A hospital trolley's side rail is a hollow polypropylene moulding with 4 mm walls, 304 mm high. It is held to a steel plate on its inner face by six sleeve nuts, 8 mm in diameter with 12 mm countersunk heads, put in from the outer face. This part lies under their heads, in a recess in the moulding that is 3 mm deep and 292 × 72 mm at its floor, with 9 mm corners. From the middle of the rail's lower edge, the nuts stand at 0 and ±134 mm, 70 up, and at 0 and ±96 mm, 120 up. A decorative inset, 660 × 120 mm and centred 114 mm up, is then welded flat over it, so nothing may stand proud. People push the rail's top edge outward with up to 500 N. We need 400 a year.

500 N at the top edge tips the rail about the lower row of nuts: 500 × (304 − 70) / 50 = 2.3 kN on the upper three, or 780 N each. A 12 mm head alone would press on the soft moulding with some 12 MPa, and polypropylene creeps under that. One plate under all six heads spreads the grip over 290 × 70 mm.

It is 3 mm thick, enough to sink a 12 mm countersink and leave about 1 mm of straight hole below it. The heads end flush and the inset lies flat. The holes are 8.2 mm, a close fit on the sleeves, so the plate also keeps the nuts in place.

5052 sheet is light and doesn't rust under the inset, where nobody can see it, so it needs no finish. The outline is laser cut with 8 mm corners, which don't dig into the moulding. The holes are drilled and countersunk in a jig.

The model, in build123d:

```python
"""Backing plate. With the rail plate it grips the moulding between them."""

import math
from build123d import *

Z = Vector(0, 0, 1)
BOTH = (-1, 1)
PITCH = {3: 0.5, 4: 0.7, 5: 0.8, 6: 1, 8: 1.25, 10: 1.5, 12: 1.75}  # ISO metric coarse
RAIL_SCREWS = [(s * x, z) for x, z in ((134, 70), (96, 120)) for s in BOTH] + [(0, 70), (0, 120)]
BACKING_L, BACKING_Z, BACKING_T, SLEEVE_NUT_D, SLEEVE_NUT_HEAD = 290, (60, 130), 3, 8, 12  # a plate under the inset
DRILLED = []


def outline(*corners):
    """A face in XY through corners (x, y) or (x, y, radius)."""
    points = [Vector(*tuple(c)[:2]) for c in corners]
    edges, ends = [], []
    for k, (corner, p) in enumerate(zip(corners, points)):
        radius = corner[2] if isinstance(corner, tuple) and len(corner) > 2 else 0
        a, b = (points[k - 1] - p).normalized(), (points[(k + 1) % len(points)] - p).normalized()
        half = math.acos(max(-1, min(1, a.dot(b)))) / 2
        ends.append((p + a * radius / math.tan(half), p + b * radius / math.tan(half)))
        if radius:
            edges.append(Edge.make_three_point_arc(ends[-1][0], p + (a + b).normalized() * (radius / math.sin(half) - radius), ends[-1][1]))
    edges += [Edge.make_line(a[1], b[0]) for a, b in zip(ends, ends[1:] + ends[:1]) if (a[1] - b[0]).length > 1e-6]
    face = Face(Wire(edges))
    return face if face.normal_at().Z > 0 else -face


def mirrored(*corners):
    """Corners of a right half, followed by those of the left half."""
    return [*corners, *[(-c[0], *c[1:]) for c in corners[::-1] if c[0]]]


def hole(d, depth, spots, into=Z, tap=False, blind=False, ream=False, sink=0, fine=0):
    """Machined holes. A blind thread is drilled two pitches deeper; sink is a 90 degree countersink's diameter, fine a fine thread's pitch."""
    for spot in spots:
        start = Plane(origin=Vector(*spot), z_dir=into)
        tools = [Solid.make_cylinder(d / 2, depth, start)]
        if tap and blind:
            tools.append(Solid.make_cylinder((d - PITCH[d]) / 2, depth + 2 * PITCH[d], start))
        if sink:
            tools.append(Solid.make_cone(sink / 2, 0, sink / 2, start))
        add(tools[0].fuse(*tools[1:]) if tools[1:] else tools[0], mode=Mode.SUBTRACT)
        DRILLED.append(dict(at=start.origin, into=Vector(into), d=d, depth=depth, tap=tap, blind=blind, ream=ream, sink=sink, fine=fine))


def backing_plan(more=0):
    return outline(*mirrored((BACKING_L / 2 + more, BACKING_Z[0] - more, 8 + more), (BACKING_L / 2 + more, BACKING_Z[1] + more, 8 + more)))


with BuildPart() as p:
    extrude(backing_plan(), BACKING_T)
    hole(SLEEVE_NUT_D + 0.2, BACKING_T, [(*c, BACKING_T) for c in RAIL_SCREWS], -Z, sink=SLEEVE_NUT_HEAD)

result = p.part
```
